Background: a drone's control flap is a thin plastic shell, and it needs a light filling that stops the shell from denting and joins its two halves.
Requirements:
- Shell inside: nose radius 8.5 mm about the hinge axis, straight flanks to a 0.5 mm radius centred 108.6 mm behind the axis; 519 mm long.
- Ribs at both ends reach 3.3 mm into the shell and carry the hinge rod.
- The rod is 4 mm thick, runs the whole length, and must draw out for service.
- Bond line 0.15 mm.
- Surface pressure about 1 kPa.
- 120 a year.

The section is the same from end to end, so a foam profile sawn to length does the job without a mould for each length. Rigid foam is ample for 1 kPa.

The profile follows the shell's inside, less 0.15 mm for adhesive. It stops about 94 mm behind the hinge axis, where it is still 3 mm thick. Carried on to the shell's tail it would thin to 0.7 mm and break in handling, and there the two skins nearly meet anyway.

The rod's hole is 5 mm, so there is 0.5 mm all round. The ribs carry the rod, and the foam must not grip it when it is drawn out. At 512 mm long, the core leaves 0.2 mm to each rib.

CAD program (FreeCAD, mm):

```python
"""Elevon core."""

import math

import FreeCAD as App
import Part
from FreeCAD import Vector

BOND = 0.15              # adhesive line
SKIN = 1.0
TRAILING = 1162
ROOT = 285
FOLD = 820
FLANGE = 11              # of the wing's rib just beyond the flap's outer end
ELEVON_Y = 1052
ELEVON_Z = 4.4
ELEVON_NOSE = 9.5
ELEVON_RIB = 4
ELEVON_ENDS = (ROOT + 4, FOLD - FLANGE - 1)
HINGE_ROD = 4
ELEVON_CHORD = math.hypot(TRAILING - ELEVON_Y, ELEVON_Z)


def elevon_section(by, chord=ELEVON_CHORD - 1.5):
    """About the hinge line, chord along Y, grown from the inside of the skin."""
    slope = (ELEVON_NOSE - 1.5) / (ELEVON_CHORD - 1.5)
    nose, across = ELEVON_NOSE - SKIN + by, math.sqrt(1 - slope ** 2)
    tail = nose - slope * chord
    nose_top = Vector(0, nose * slope, nose * across)
    nose_bottom = Vector(0, nose * slope, -nose * across)
    tail_top = Vector(0, chord + tail * slope, tail * across)
    tail_bottom = Vector(0, chord + tail * slope, -tail * across)
    outline = Part.Wire([
        Part.Arc(nose_top, Vector(0, -nose, 0), nose_bottom).toShape(),
        Part.LineSegment(nose_bottom, tail_bottom).toShape(),
        Part.Arc(tail_bottom, Vector(0, chord + tail, 0), tail_top).toShape(),
        Part.LineSegment(tail_top, nose_top).toShape(),
    ])
    return Part.Face(outline)


ELEVON_CORE = 92


def make_elevon_core():
    section = elevon_section(-BOND, ELEVON_CORE)
    half = (ELEVON_ENDS[1] - ELEVON_ENDS[0]) / 2 - ELEVON_RIB + 0.5
    core = section.translated(Vector(-half, 0, 0)).extrude(Vector(2 * half, 0, 0))
    rod = Part.makeCylinder(HINGE_ROD / 2 + 0.5, 2 * half + 2, Vector(-half - 1, 0, 0), Vector(1, 0, 0))
    return core.cut(rod)


result = make_elevon_core()
Part.show(result)
```
